Two drive motors stand side by side in a robot's bow, and this part carries them. Measure from their common axis and the hull's centreline. The motor brackets' feet rest 82 mm below the axis. Each is held by four M8 bolts, 87 mm ahead of and behind the axis, at 125 and 245 mm from the centreline. The hull walls are 681 mm apart inside. The bow plate's inner face is 115 mm ahead of the axis at foot height and leans forward 35 degrees from vertical as it rises. At that height the battery's straps start 160 mm aft.

At peak chain pull each motor's two rear bolts press down with 1.8 kN together, and the front two pull up with 1.5 kN. Cooling air must rise between the motors through at least 110 cm². Fifty a year, inside a painted hull.

The front bolts stand close to the bow plate, which can hold them. The rear bolts stand over open space, so the bed needs a beam there. One folded 2.5 mm S235 sheet gives both: a flat top welded to the bow plate and both walls, and a 55 mm flange turned down 27 mm behind the rear bolts.

The rear loads act on average 155 mm from each wall, so the beam sees 1.8 kN × 155 mm = 279 N m. The flange with the 39 mm strip of top sheet beside the air opening has a section modulus of about 1,900 mm³, which gives 147 MPa.

The opening is 150 × 170 mm with 30 mm corners, about 247 cm². Eight 10.5 mm holes take the collars of M8 weld nuts, so the bolts can be tightened from above.

CAD program (CadQuery, mm):

```python
"""Motor bed. Welded to the bow plate and both walls; its flange is the beam under the motors' rear bolts.

Drawn where it stands in the robot: the bow is at -x, y = 0 is the hull's centreline and z = 0 the ground. The motors' axis lies at x = -402.9, z = 384.
"""

import math
import cadquery as cq

SIDES = (-1, 1)  # left, right
HULL_HALF, SKIN, SKIN_BEND = 343, 2.5, 4
INSIDE_HALF = HULL_HALF - SKIN
BELLY_Z = 120
BOW_TOP, BOW_FOOT = (-640, 470), (-392, BELLY_Z)
BOW_RAKE = math.atan2(BOW_FOOT[0] - BOW_TOP[0], BOW_TOP[1] - BOW_FOOT[1])
BED_TOP, BED_FLANGE, BED_AFT, WELD_NUT_HOLE = 302, 55, 114, 10.5  # the motors' bed, which ends so far behind their axis
DRIVE_X = 475
DRIVE_Z = 246
CHAIN_PITCH = 15.875
CHAIN_LINKS = 132
CHAIN_TEETH = (15, 25)
MOTOR_Z = 384
BRACKET_BOLT_X = 87
BRACKET_BOLT_Y = (125, 245)


def polar(r, degrees):
    return r * math.cos(math.radians(degrees)), r * math.sin(math.radians(degrees))


def solve(f, low, high):
    """Where f changes its sign."""
    for _ in range(50):
        middle = (low + high) / 2
        low, high = (middle, high) if (f(middle) > 0) == (f(low) > 0) else (low, middle)
    return low


def chain_lean(centres):
    """The angle between the chain's runs and the line of centres, and a run's length in pitches."""
    lean = math.asin((CHAIN_R[0] - CHAIN_R[1]) / centres)
    return lean, centres * math.cos(lean) / CHAIN_PITCH


def chain_links(centres):
    lean, run = chain_lean(centres)
    return 2 * run + CHAIN_TEETH[0] * (0.5 + lean / math.pi) + CHAIN_TEETH[1] * (0.5 - lean / math.pi)


def bow_x(z, inward=0):
    return BOW_FOOT[0] - (z - BOW_FOOT[1]) * math.tan(BOW_RAKE) + inward / math.cos(BOW_RAKE)


CHAIN_R = [CHAIN_PITCH / 2 / math.sin(math.pi / n) for n in CHAIN_TEETH]
CHAIN_C = solve(lambda c: chain_links(c) - CHAIN_LINKS, 100, 1000)
CHAIN_TILT = math.degrees(math.asin((DRIVE_Z - MOTOR_Z) / CHAIN_C))
MOTOR_X = DRIVE_X - polar(CHAIN_C, CHAIN_TILT)[0]
BED_END = MOTOR_X + BED_AFT
BED_HOLES = [(MOTOR_X + e * BRACKET_BOLT_X, s * y) for s in SIDES for e in (-1, 1) for y in BRACKET_BOLT_Y]

bed_bow = bow_x(BED_TOP - SKIN, SKIN)
outer_bend = SKIN_BEND + SKIN

bed = (
    cq.Workplane("XZ")
    .moveTo(BED_END, BED_TOP - BED_FLANGE)
    .lineTo(BED_END, BED_TOP - outer_bend)
    .tangentArcPoint((-outer_bend, outer_bend))
    .lineTo(bed_bow, BED_TOP)
    .lineTo(bed_bow, BED_TOP - SKIN)
    .lineTo(BED_END - outer_bend, BED_TOP - SKIN)
    .tangentArcPoint((SKIN_BEND, -SKIN_BEND))
    .lineTo(BED_END - SKIN, BED_TOP - BED_FLANGE)
    .close()
    .extrude(INSIDE_HALF, both=True)
)

bolt_holes = (
    cq.Workplane("XY", origin=(0, 0, BED_TOP))
    .pushPoints(BED_HOLES)
    .circle(WELD_NUT_HOLE / 2)
    .extrude(-SKIN)
)

# for the cooling air
air_opening = (
    cq.Workplane("XY", origin=(MOTOR_X, 0, BED_TOP))
    .rect(150, 170)
    .extrude(-SKIN)
    .edges("|Z")
    .fillet(30)
)

result = bed.cut(bolt_holes).cut(air_opening)
```
